Two small servo motors lie side by side in a robot's wrist, 62.5 mm apart, and each drives a belt that has to be tensioned by shifting the motor 1.5 mm either way. Design the mount, the same for both: 600 a year. From the motor's axis: Ø50 spigot, 60 mm square flange 6 mm thick, four M4 × 10 screws on 70 mm that come from the motor's side. The casting offers four M4 threads on two ledges, 14 and 25 mm toward the other motor and 36.8 mm to either side. The ledges run from 9 to 30 mm, and the room's walls are 43 mm to either side. Belt pull from peak torque is 121 N.

Everything lies in one plane, so a flat plate will do: 4 mm S235, laser-cut, then drilled and tapped, tumbled and zinc plated.

The motor's screws are 10 mm long and its flange takes 6, so a 4 mm sheet uses the rest as thread, nearly six turns of M4.

The outline is the motor's 60 mm square with two ears that reach 42 mm to either side, 1 mm short of the walls. They run from 7 to 31 mm and cover the ledges.

Each ear has two slots, 4.5 mm wide, that let the screws travel 3 mm along the belt: 1.5 mm each way. Only 2.5 mm lie between the two motors, and they would meet if both went 1.5 mm toward each other. So when one has gone all the way toward the other, that one may come less than 1 mm from its middle to meet it. Between neighbouring slots 3.5 mm of steel remain. Four tightened M4 hold the plate by friction with far more than 121 N.

A 50.2 mm hole centres the motor on its spigot. The plate is symmetrical about the belt's line, so the same piece fits both motors.

CAD program (build123d, mm):

```python
"""Wrist motor plate."""

import math
from collections import namedtuple
from build123d import *

PITCH = {3: 0.5, 4: 0.7, 5: 0.8, 6: 1, 8: 1.25, 10: 1.5, 12: 1.75, 16: 2}
TAP_DRILL = {(3, 0.5): 2.5, (4, 0.7): 3.3, (5, 0.8): 4.2, (6, 1): 5, (8, 1.25): 6.8, (10, 1.5): 8.5, (10, 1): 9, (12, 1.75): 10.2}
CLEARANCE = {3: 3.4, 4: 4.5, 5: 5.5, 6: 6.6, 8: 9, 10: 11, 16: 18}
Holes = namedtuple("Holes", "face spots d depth pitch through head sink reamed", defaults=(0, False, None, 0, False))


def top(z, x=0, y=0):
    return Plane((x, y, z), (1, 0, 0), (0, 0, 1))


def polar(radius, angle):
    return radius * math.cos(math.radians(angle)), radius * math.sin(math.radians(angle))


def ring(circle, count, start=0):
    return [polar(circle / 2, start + 360 * k / count) for k in range(count)]


def tapped(face, spots, m, depth, through=False, pitch=None, head=None):
    return Holes(face, spots, m, depth, pitch or PITCH[m], through, head)


def drill_depth(holes):
    """A blind thread is drilled three pitches deeper, a blind reamed hole one millimetre."""
    return holes.depth + (0 if holes.through else 3 * holes.pitch + holes.reamed)


def section(outside, inside=None):
    """Half of a round piece's section, to revolve about z."""
    inside = inside or [(0, outside[0][1]), (0, outside[-1][1])]
    with BuildSketch(Plane.XZ) as half:
        Polygon(*outside, *inside[::-1], align=None)
    return half.sketch


def hole_cutter(holes):
    outline = [(holes.d / 2, -holes.depth), (holes.d / 2, 0)]
    if drill_depth(holes) > holes.depth:
        core = (TAP_DRILL[holes.d, holes.pitch] if holes.pitch else holes.d - 0.2) / 2
        outline[:0] = [(core, -drill_depth(holes)), (core, -holes.depth)]
    if holes.head:
        d, depth = holes.head
        outline[-1:] = [(holes.d / 2, -depth), (d / 2, -depth), (d / 2, 0)]
    if holes.sink:
        outline[-1:] = [(holes.d / 2, (holes.d - holes.sink) / 2), (holes.sink / 2, 0)]
    with BuildPart() as cutter:
        revolve(section(outline), Axis.Z)
    return cutter.part


def drill(*patterns):
    """Drills, counterbores and taps hole patterns in the piece that is being built."""
    for holes in patterns:
        cutter = hole_cutter(holes)
        with Locations(*[holes.face.location * Pos(*spot) for spot in holes.spots]):
            add(cutter, mode=Mode.SUBTRACT)


Motor = namedtuple("Motor", "frame flange spigot circle screw stator body cap_d cap collar_d collar shaft_d shaft key key_from key_to end_screw rotor_d sockets")
WRIST_MOTOR = Motor(60, 6, 50, 70, 4, 58, 86, 40, 16, 17, 11, 14, 22, 5, 12, 22, 4, 34, (14, 8, 47, 59))  # J5 and J6


def motor_screws(motor, turn=0):
    return ring(motor.circle, 4, 45 + turn)


MOTOR_PLATE = 4
SLOT_TRAVEL = 3
WRIST_PLATE_SCREWS = [(u, side * 36.8) for u in (14, 25) for side in (1, -1)]  # from a motor's axis, toward the other motor
PLATE_EARS = (7, 31, 42)  # from, to, half their span


def motor_holes(sheet):
    return tapped(top(sheet), motor_screws(WRIST_MOTOR), WRIST_MOTOR.screw, sheet, through=True)


def motor_plate(outline, sheet, spots, way):
    """A plate for a 60-frame motor; its slots run along the belt and set the tension."""
    with BuildPart() as plate:
        extrude(outline, sheet)
        Hole(WRIST_MOTOR.spigot / 2 + 0.1)
        with BuildSketch():
            with Locations(*spots):
                SlotCenterToCenter(SLOT_TRAVEL, CLEARANCE[4], rotation=way)
        extrude(amount=sheet, mode=Mode.SUBTRACT)
        drill(motor_holes(sheet))
    return plate.part


start, end, span = PLATE_EARS
with BuildSketch() as outline:
    RectangleRounded(WRIST_MOTOR.frame, WRIST_MOTOR.frame, WRIST_MOTOR.frame / 6)
    with Locations(((start + end) / 2, 0)):
        RectangleRounded(end - start, 2 * span, 3)
    fillet([v for v in outline.vertices() if abs(v.X - start) + abs(abs(v.Y) - WRIST_MOTOR.frame / 2) < 0.01], 2)

result = motor_plate(outline.sketch, MOTOR_PLATE, WRIST_PLATE_SCREWS, 0)
```
